- Hollow shaft that drives a robot's tool axis. It runs in oil through the forearm, between a rear gear and a front mitre gear.
- Positions from the elbow axis: rear gear hub from -316 to -268 mm, broached to suit; needle bearing for 35 mm from -260 to -244, with a seal behind it to -240; ball bearing, bore 35 mm, from 699 to 713; mitre gear, bore 35 mm, from 713 to 739.
- The needle bearing slides on over the rear end, and the rear gear must pull off endwise.
- Around it, from -260 to 674 mm: a tube of 40 mm bore.
- Inside it: an 18 mm rod on needle cups, 17 × 23 × 12 mm. At each end one cup sits at the mouth and one 120 mm in, with a 4 mm seal behind.
- The rod's thrust bearings run against the shaft's ends, at -302 and 738 mm.
- 41 Nm peak, 3,055 rpm.
- 500 a year.

Speed matters more than torque here. Between a 40 mm bore outside and an 18 mm rod inside, I choose a tube of 36 × 22 mm, which leaves 2 mm on each side. Over 958 mm between bearings the bare tube whirls at about 5,600 rpm. The rod rides on it and adds 40% to its mass, which brings this down to about 4,700 rpm, 1.5 times its speed.

The rear end has an involute spline, module 1 with 32 teeth, so the gear slides off. Its tips measure 34 mm and pass through the 35 mm needle bearing. At the spline's neck, 29.2 mm over a 23 mm bore, 41 Nm gives 14 MPa.

Both ends are counterbored 136 mm deep for the cups and seals. The mitre gear's key seat lies over such a bore, so I use a low key: 3.7 mm deep, with 2.3 mm of wall left.

The ball bearing's shoulder is a 35 × 1.5 mm retaining ring. The step from 36 to 35 mm is only 0.5 mm high, and the bearing's corner is rounded by 1 mm, so the step alone would miss the bearing's flat face by 0.5 mm. The retaining ring reaches nearly 3 mm above the seat. Its groove is 33 mm across, runs from 697.5 to 699.1 mm, and leaves 5 mm of wall over the counterbore.

Drawn 42CrMo4 tube saves boring a metre of bar. The spline end is turned and hobbed. Then the shaft is hardened, and the needle track and seats are ground.

The model, in build123d:

```python
"""A6 shaft, which turns the tool axis. z runs forward from its rear end, 302 mm behind the elbow axis."""

import math
from functools import cache
from typing import NamedTuple
from build123d import *

ARM_L = 1025


def facing(way, x=0, y=0, z=0):
    """The work plane through a point that looks along +X, -X, +Y, -Y, +Z or -Z."""
    normal = [(way[1] == axis) * int(way[0] + "1") for axis in "XYZ"]
    return Plane((x, y, z), (0, 1, 0) if way[1] == "X" else (1, 0, 0), normal)


CENTRE = [(0, 0)]
TIGHT = 0.02


class Key(NamedTuple):
    """A parallel key of DIN 6885, with the depths of its seats."""
    width: int
    height: int
    shaft: float
    hub: float
    length: int = 18


class Splines(NamedTuple):
    """An involute spline that centres on its flanks and slides in its hub."""
    module: float
    teeth: int
    length: int

    @property
    def tip(self):
        return self.module * (self.teeth + 2)

    @property
    def neck(self):
        return self.module * (self.teeth - 2.8)

    @property
    def bore(self):
        return self.module * (self.teeth - 1.8)


WIDE_KEY = Key(10, 6, 3.7, 2.4)
A6_SPLINE = Splines(1, 32, 28)
RUN_OUT = 14
SPUR_HUB_L = 46
BACKLASH = 0.12
GEARS_X = -288  # rear face of the rear gear's teeth, from the elbow axis
ROD17, TUBE35, HUB45, HUB65 = (d + TIGHT / 2 for d in (17, 35, 45, 65))  # k5 under the ball bearings, which are all C3
TRACK35 = 35
CUP23 = 22.985
THRUST_L = 4
THRUST_ROOM = THRUST_L + 0.05
BELT_SPAN = 240
MITRE_BACK, SMALL_MITRE_BACK = 72, 43  # mounting distances


def turned(profile, plane=Plane.XY, mode=Mode.ADD):
    """Revolves corners (diameter, z) about the plane's normal; a third number rounds that corner."""
    with BuildSketch(Plane(plane.origin, plane.x_dir, -plane.y_dir)) as outline:
        rounded_polygon([(d / 2, *rest) for d, *rest in profile])
    revolve(outline.sketch, Axis(plane.origin, plane.z_dir), mode=mode)


def rounded_polygon(corners, mode=Mode.ADD):
    """A polygon in the current sketch; a third number is that corner's radius."""
    points = [c[:2] for c in corners]
    if sum(a[0] * b[1] - a[1] * b[0] for a, b in zip(points, points[1:] + points[:1])) < 0:
        points.reverse()
    with BuildSketch() as shape:
        Polygon(*points, align=None)
        for x, y, radius in (c for c in corners if len(c) == 3):
            fillet(shape.vertices().sort_by_distance((x, y, 0))[0], radius)
    add(shape.sketch, mode=mode)


def drum(d, z0, z1, plane=Plane.XY, bore=0, spots=CENTRE, mode=Mode.ADD):
    with BuildSketch(plane.offset(z0)) as outline:
        with Locations(*spots):
            Circle(d / 2)
            if bore:
                Circle(bore / 2, mode=Mode.SUBTRACT)
    extrude(outline.sketch, z1 - z0, dir=plane.z_dir, mode=mode)


class Holes(NamedTuple):
    """Like drilled holes under a work plane; depth is that of the full diameter."""
    plane: Plane
    spots: list
    d: float
    depth: float
    thread: float = 0
    thread_depth: float = 0
    reamed: bool = False
    point: int = 140


class Seat(NamedTuple):
    """A round milled face or bore with its floor in the plane; clear is the diameter that is open before. A fit is finish-bored, with a lead-in."""
    plane: Plane
    d: float
    height: float
    clear: float = 0
    spots: list = CENTRE
    fit: bool = False


class Flat(NamedTuple):
    """A milled face, pocket or keyway with its floor in the plane and corners of radius r."""
    plane: Plane
    length: float
    width: float
    r: float
    height: float
    spots: list = CENTRE


class Ring(NamedTuple):
    """A milled ring with its floor in the plane: a groove, or the ledge round a spigot, which has a lead-in."""
    plane: Plane
    bore: float
    d: float
    height: float
    spigot: bool = False
    spots: list = CENTRE


LEAD_IN = 0.8


def machined(*cuts):
    tools = []
    for cut in cuts:
        with BuildPart() as tool:
            if isinstance(cut, Flat):
                with BuildSketch():
                    if 2 * cut.r == cut.width:
                        SlotOverall(cut.length, cut.width)
                    else:
                        RectangleRounded(cut.length, cut.width, cut.r)
                extrude(amount=cut.height)
            elif isinstance(cut, Ring):
                mouth = [(cut.bore - 2 * LEAD_IN, cut.height), (cut.bore, cut.height - LEAD_IN)] if cut.spigot else [(cut.bore, cut.height)]
                turned([(cut.bore, 0), (cut.d, 0), (cut.d, cut.height), *mouth])
            elif isinstance(cut, Seat):
                mouth = [(cut.d, cut.height - LEAD_IN), (cut.d + 2 * LEAD_IN, cut.height)] if cut.fit else [(cut.d, cut.height)]
                turned([(0, 0), (cut.d, 0), *mouth, (0, cut.height)])
            else:
                wide, deep, d = (cut.d, cut.depth - 1, cut.d - 0.3) if cut.reamed else (cut.thread, cut.thread_depth, cut.d)
                mouth = [(wide, 0), (wide, -deep), (d, -deep)] if wide else [(d, 0)]
                turned([(0, 0), *mouth, (d, -cut.depth), (0, -cut.depth - d / 2 / math.tan(math.radians(cut.point / 2)))])
        tools += [cut.plane * Pos(*spot) * tool.solid() for spot in cut.spots]
    if tools:
        add(tools, mode=Mode.SUBTRACT)


class Steps(NamedTuple):
    """A turned piece along z from 0: each step is (diameter, z at which it ends); a groove is (root diameter, from, to), and its corner radius if it has one."""
    outside: list
    inside: list = ()
    edge: float = 0.5
    grooves: list = ()


def stepped(steps, edge, bore=False):
    """The corners (diameter, z) of the steps, with a chamfer on each edge that stands out."""
    corners, side = [], -1 if bore else 1
    for k, (d, end) in enumerate(steps):
        for z, other, way in ((steps[k - 1][1] if k else 0, k - 1, 1), (end, k + 1, -1)):
            drop = side * (d - steps[other][0]) if 0 <= other < len(steps) else d
            corners += [(d - 2 * side * edge, z), (d, z + way * edge)][::way] if d and drop > 3 * edge else [(d, z)]
    return corners


def lathe(shape, plane=Plane.XY):
    inside = shape.inside or [(0, shape.outside[-1][1])]
    corners = stepped(shape.outside, shape.edge) + stepped(inside, shape.edge, bore=True)[::-1]
    turned(corners, plane)
    for root, start, end, *radius in shape.grooves:
        turned([(root, start, *radius), (root + 30, start), (root + 30, end), (root, end, *radius)], plane, Mode.SUBTRACT)


def key_seats(d, key, *places):
    """A shaft's key seats toward +x, centred at the places along z."""
    return Flat(Plane((d / 2 - key.shaft, 0, 0), (0, 0, 1), (1, 0, 0)), key.length, key.width, key.width / 2, key.shaft + 0.5, [(z, 0) for z in places])


def half_tooth(module, teeth, radius, backlash):
    """Half of a 20 degree involute tooth's angle at this radius, in degrees."""
    pitch = module * teeth / 2
    base = pitch * math.cos(math.radians(20))
    roll = lambda r: math.tan(math.acos(base / r)) - math.acos(base / r)
    return math.degrees((math.pi * module / 2 - backlash) / (2 * pitch) + roll(pitch) - roll(max(radius, base)))


def flank(module, teeth, count, backlash=BACKLASH, addendum=1):
    """Points (radius, half of the tooth's angle) up a flank."""
    pitch = module * teeth / 2
    low = max(pitch * math.cos(math.radians(20)), pitch - 1.25 * module)
    radii = [low + (pitch + addendum * module - low) * k / (count - 1) for k in range(count)]
    return [(r, half_tooth(module, teeth, r, backlash)) for r in radii]


@cache
def spur_outline(module, teeth, *form):
    side, root = flank(module, teeth, 6, *form), module * (teeth / 2 - 1.25)
    with BuildLine() as tooth:
        rising, falling = ([polar(r, way * half) for r, half in side] for way in (-1, 1))
        Spline(*rising)
        ThreePointArc(rising[-1], (side[-1][0], 0), falling[-1])
        Spline(*falling)
        if side[0][0] > root + 0.001:
            Line(polar(root, -side[0][1]), rising[0])
            Line(falling[0], polar(root, side[0][1]))
        ThreePointArc(polar(root, side[0][1]), polar(root, 180 / teeth), polar(root, 360 / teeth - side[0][1]))
    with BuildSketch() as outline:
        make_face([Rot(0, 0, 360 * k / teeth) * edge for k in range(teeth) for edge in tooth.edges()])
    return outline.sketch


UNDERSIDE = facing("-Z")


def run(start, *steps):
    """Steps given along the arm, counted from the piece's own end."""
    return [(d, end - start) for d, end in steps]


def splined_run(start, spline, *steps):
    """The same for a shaft that begins with a spline."""
    return [(spline.tip, spline.length), (spline.neck, spline.length + RUN_OUT), *run(start, *steps)]


APEX = ARM_L - BELT_SPAN
GEARS_END = GEARS_X + SPUR_HUB_L
HOLLOW_Y = SMALL_MITRE_BACK + THRUST_ROOM
A6_START = GEARS_X - 14
A6_END = APEX - HOLLOW_Y
CUP_DEPTH = 136
BEARING_X = APEX - MITRE_BACK - 14  # rear face of the ball bearing
RING_GROOVE = (33, BEARING_X - 1.5 - A6_START, BEARING_X + 0.1 - A6_START)  # for a retaining ring 35 x 1.5, the bearing's shoulder
A6_SHAFT = Steps(splined_run(A6_START, A6_SPLINE, (TRACK35, GEARS_END + 6), (36, BEARING_X), (TUBE35, A6_END)), run(A6_START, (22, A6_END)), 0.35, [RING_GROOVE])
A6_CUPS = [Holes(face, CENTRE, CUP23, CUP_DEPTH, point=118) for face in (UNDERSIDE, facing("+Z", z=A6_SHAFT.outside[-1][1]))]
A6_KEYS = key_seats(35, WIDE_KEY, A6_SHAFT.outside[-1][1] - 14)


def spline_spans(shape, spline):
    return [(end - spline.length, end) for d, end in shape.outside if d == spline.tip]


def necked(shape, spline):
    """A splined shaft as it is turned: the necks are plain grooves."""
    return shape._replace(outside=[(spline.tip if d == spline.neck else d, end) for d, end in shape.outside],
                          grooves=[*shape.grooves, *((d, end - RUN_OUT, end) for d, end in shape.outside if d == spline.neck)])


def splined_shaft(shape, spline, *cuts):
    with BuildPart() as shaft:
        lathe(necked(shape, spline))
        for start, end in spline_spans(shape, spline):
            with BuildPart(mode=Mode.SUBTRACT):
                drum(spline.tip + 4, start, end)
                extrude(Pos(0, 0, start) * spur_outline(spline.module, spline.teeth, 0, 1.15), end - start, dir=(0, 0, 1), mode=Mode.SUBTRACT)
        machined(*cuts)
    return shaft.part


result = splined_shaft(A6_SHAFT, A6_SPLINE, A6_KEYS, *A6_CUPS)
```
